Toy figures in this range hold tools by round handles 3.6 mm across, and this is the hand that grips them, two to a figure and 120,000 a year. It must clip on and off thousands of times, hold a light tool at any angle, and turn at the wrist without flopping. The arm ends in a flat face with a 3.0 mm bore, 3.6 mm long, which opens into a hollow 4 mm wide; the handle's axis crosses the wrist's at a right angle.

Both jobs are springs, so the hand is acetal. The grip is a C, 6 mm across and about 4 mm wide, that opens away from the wrist. Its bore is 3.56 mm, and two round beads narrow the mouth to about 3.0 mm. On a 3.6 mm handle the beads stay bent aside by 0.12 mm, which holds the tool's angle.

The wrist is a 2.8 mm stud, split lengthways, with a barb on each arm that stands 0.4 mm beyond the bore. The barbs are 1.8 mm wide, and at their corners they must close by 0.95 mm to pass the bore, so the slit widens from 1.0 mm at its root to 1.5 mm at the tip. They open again in the arm's hollow with 0.15 mm play. Just before them, small ribs press on the bore and give the wrist its friction.

Grip and slit both draw along the handle's axis, so a two-plate injection mould does without slides.

CAD program (build123d, mm):

```python
"""Hand. A C that clips on a standard handle along y; the wrist is up."""

import math
from build123d import *

DRAFT = 0.7
NIP = 0.04  # a split stud or a C is so much tighter than its mate
SLIP = 0.2  # close fit, on diameter
RIB_R, RIB_PROUD = 0.25, 0.1  # a rib's radius, and how far it stands proud unless told; the wrist's ribs stand proud by SPRUNG
SPRUNG = 0.12  # how far a split stud or a C stays bent aside, to make friction
GAP = 0.15  # end play of the wrist, behind its barbs
PLUG_D = 3.6
SIDES = (1, -1)
HAND_REACH = 4.4
WRIST_D, WRIST_LENGTH, WRIST_BARB = 3, 3.6, 0.4
WRIST_SLIT = (0.5, 0.75)  # half width at root and tip: it opens toward the tip, so that the barbs can close
ADD = Mode.ADD
CUT = Mode.SUBTRACT


def point(axis, u, v, level):
    return Vector(*{"x": (level, u, v), "y": (u, level, v), "z": (u, v, level)}[axis])


def rect(u0, u1, v0, v1, r=0):
    return [(u0, v0, r), (u1, v0, r), (u1, v1, r), (u0, v1, r)]


def disc(u, v, r):
    return [(u, v, r)]


def polar(r, angle, u=0, v=0):
    return u + r * math.cos(math.radians(angle)), v + r * math.sin(math.radians(angle))


def turned(corners, angle, u=0, v=0):
    c, s = polar(1, angle)
    return [(u + p[0] * c - p[1] * s, v + p[0] * s + p[1] * c, *p[2:]) for p in corners]


def flipped(corners, su=1, sv=1):
    return [(su * p[0], sv * p[1], *p[2:]) for p in corners]


def symmetric(half, su=1, sv=1):
    return half + flipped(half, su, sv)[::-1]


def sketch(axis, corners, level, inset=0):
    """The face inside the corners at that level, drawn in all round by inset. One corner gives a circle."""
    if len(corners) == 1:
        u, v, r = corners[0]
        return Face(Wire.make_circle(r - inset, Plane(point(axis, u, v, level), point(axis, 1, 0, 0), point(axis, 0, 0, 1))))
    flat = [Vector(c[0], c[1]) for c in corners]
    hand = math.copysign(1, sum(a.cross(b).Z for a, b in zip(flat, flat[1:] + flat[:1])))
    bends = []
    for k, corner in enumerate(corners):
        a, b = (flat[k] - flat[k - 1]).normalized(), (flat[(k + 1) % len(flat)] - flat[k]).normalized()
        bend = math.atan2(a.cross(b).Z, a.dot(b))
        at = flat[k] + Vector(-a.Y - b.Y, a.X + b.X) * (hand * inset / (1 + a.dot(b)))
        r = max(corner[2] - math.copysign(1, bend * hand) * inset, 0.1) if len(corner) > 2 and corner[2] else 0
        run = r * math.tan(abs(bend) / 2)
        crown = at + (b - a).normalized() * (r / math.cos(bend / 2) - r) if r else at
        bends.append([point(axis, p.X, p.Y, level) for p in (at - a * run, crown, at + b * run)])
    edges = []
    for (start, crown, end), (following, _, _) in zip(bends, bends[1:] + bends[:1]):
        if (end - start).length > 1e-6:
            edges.append(Edge.make_three_point_arc(start, crown, end))
        if (following - end).length > 1e-6:
            edges.append(Edge.make_line(end, following))
    return Face(Wire(edges))


def prism(axis, corners, start, end, mode=ADD):
    """A straight extrusion from one level to another."""
    return extrude(sketch(axis, corners, start), abs(end - start), dir=point(axis, 0, 0, end - start), mode=mode)


def pad(axis, corners, start, end, parting=None, mode=ADD, draft=DRAFT):
    """A drafted extrusion, true to size at the parting (or its start). Away from there a boss narrows and a pocket widens."""
    parting = start if parting is None else parting
    slope = math.tan(math.radians(draft)) * (-1 if mode == CUT else 1)
    levels = [start, parting, end] if min(start, end) < parting < max(start, end) else [start, end]
    return loft([sketch(axis, corners, h, slope * abs(h - parting)) for h in levels], ruled=True, mode=mode)


def spin(axis, centre, profile, mode=ADD):
    """A revolve of corners (radius, level) about the line along axis through centre."""
    seat = Plane(point(axis, *centre, 0), point(axis, 1, 0, 0), point(axis, 0, 0, 1))
    return revolve(seat * sketch("y", profile, 0), Axis(seat.origin, seat.z_dir), mode=mode)


def pin(axis, centre, d, root, tip, lead=0.3):
    """A pin or peg with a lead-in chamfer."""
    back = tip - math.copysign(lead, tip - root)
    spin(axis, centre, [(0, root), (d / 2, root), (d / 2, back), (d / 2 - lead, tip), (0, tip)])


def ribs(axis, centre, d, root, tip, angles=(0, 90, 180, 270), proud=RIB_PROUD):
    """Slim ribs along a pin, which stand proud of its socket's diameter d."""
    back = tip - math.copysign(0.3, tip - root)
    for angle in angles:
        spin(axis, polar(d / 2 + proud - RIB_R, angle, *centre), [(0, root), (RIB_R, root), (RIB_R, back), (0.08, tip), (0, tip)])


def sprung_end(axis, centre, d, seat, length, angles):
    """Behind its barb a split stud fills its bore d, and a rib on each arm keeps that arm bent aside."""
    pin(axis, centre, d + NIP, seat, seat + length, 0.15)
    ribs(axis, centre, d, seat - math.copysign(0.2, length), seat + length + math.copysign(0.1, length), angles, SPRUNG)


def open_to_c(centre, d, half, angle):
    """Opens an eye along y to a C that clips over a pin; the bead at each tip stays sprung against it."""
    bead, r = 0.5, d / 2
    out, across = polar(r + bead - SPRUNG, 68)
    hole("y", centre, d - NIP, -half - 1, half + 1)
    prism("y", turned(symmetric([(0, across - 0.3), (out, across - 0.3), (out + 4, across + 0.9)], sv=-1), angle, *centre), -half - 1, half + 1, CUT)
    for side in SIDES:
        prism("y", turned(disc(out, side * across, bead), angle, *centre), -half + 0.1, half - 0.1)


def hole(axis, centre, d, start, end):
    prism(axis, disc(*centre, d / 2), start, end, CUT)


def split_barb(axis, centre, d, seat, length, barb, width, across):
    """The barbed tip of a snap stud, trimmed to width along the axis named across so that it passes its hole when squeezed."""
    land = seat + math.copysign(0.4, length)
    tip = spin(axis, centre, [(0, seat), (d / 2 + barb, seat), (d / 2 + barb, land), (d / 2 - 0.3, seat + length), (0, seat + length)], Mode.PRIVATE)
    middle = point(axis, *centre, 0).dot(point(across, 0, 0, 1))
    add(tip & prism(across, rect(-99, 99, -99, 99), middle - width / 2, middle + width / 2, Mode.PRIVATE))


with BuildPart() as hand:
    pad("y", disc(0, 0, 3), -2, 2, 0)
    spin("z", (0, 0), [(0, 2), (1.7, 2), (1.9, HAND_REACH), (0, HAND_REACH)])
    # The split stud snaps into the arm, and its sprung ribs keep the wrist's pose
    seat, nose, (root, tip) = HAND_REACH + WRIST_LENGTH + GAP, 1.3, WRIST_SLIT
    prism("z", disc(0, 0, (WRIST_D - SLIP) / 2), HAND_REACH - 1, seat)
    sprung_end("z", (0, 0), WRIST_D, seat, -0.9, (0, 180))
    split_barb("z", (0, 0), WRIST_D, seat, nose, WRIST_BARB, 1.8, "y")
    prism("y", symmetric([(root, HAND_REACH - 0.4, 0.45), (tip, seat + nose + 0.1)], su=-1), -3, 3, CUT)
    open_to_c((0, 0), PLUG_D, 2, -90)

result = hand.part
```
